A pneumatic lifting arm is partly balanced by two equal weights on its tail, one on each side. They ride on a level M24 rod, 428 mm behind the arm's pivot.

Each weight should give 110 to 125 N m about the pivot with the arm level. That brings the air pressure needed at full load safely below the supply.

Room, from the rod's axis and the arm's centre plane:
- no more than 110 mm in radius, because the weight swings past the fittings of an air cylinder;
- from 85 mm to 330 mm sideways. A 50 mm ring bears on the inner face, and a 44 mm washer with nuts on the outer.

The weights swing up and down with every pick, above head height. Quantity: 48 a year.

A moment of 110 to 125 N m at 428 mm means 26 to 30 kg each. In steel that is a drum of 205 mm diameter and 110 mm length: 28.0 kg and 118 N m. The radius of 102.5 mm stays within the 110 allowed. Using most of that radius keeps the drum short, so its weight hangs close to the tail and bends the rod less.

It is made from a sawn S235 billet, faced and skimmed. A casting would need a pattern for 48 plain drums a year, and steel is denser than grey iron. Being round, the drum needs no setting against rotation on its rod.

The 25 mm bore slides over the M24 rod. It is drilled from both ends. Both rims have a 4 mm chamfer.

The part in build123d (millimetres):

```python
"""Counterweight. The rod's axis is z, drawn upright; z = 0 is the inner face, 85 mm from the arm's centre plane."""

from build123d import *

WASHER = {8: (8.4, 16, 1.6), 12: (13, 24, 2.5), 16: (17, 30, 3), 24: (25, 44, 4)}
WEIGHT_D = 205
WEIGHT_L = 110
WEIGHT_EDGE = 4
WEIGHT_ROD = 24
WEIGHT_BORE = WASHER[WEIGHT_ROD][0]
UP = (Align.CENTER, Align.CENTER, Align.MIN)


def rims(part, d):
    """The round edges of that diameter."""
    return part.edges().filter_by(GeomType.CIRCLE).filter_by(lambda e: abs(2 * e.radius - d) < 0.005)


with BuildPart() as drum:
    Cylinder(WEIGHT_D / 2, WEIGHT_L, align=UP)
    chamfer(rims(drum, WEIGHT_D), WEIGHT_EDGE)
    Hole(WEIGHT_BORE / 2)

result = drum.part
```
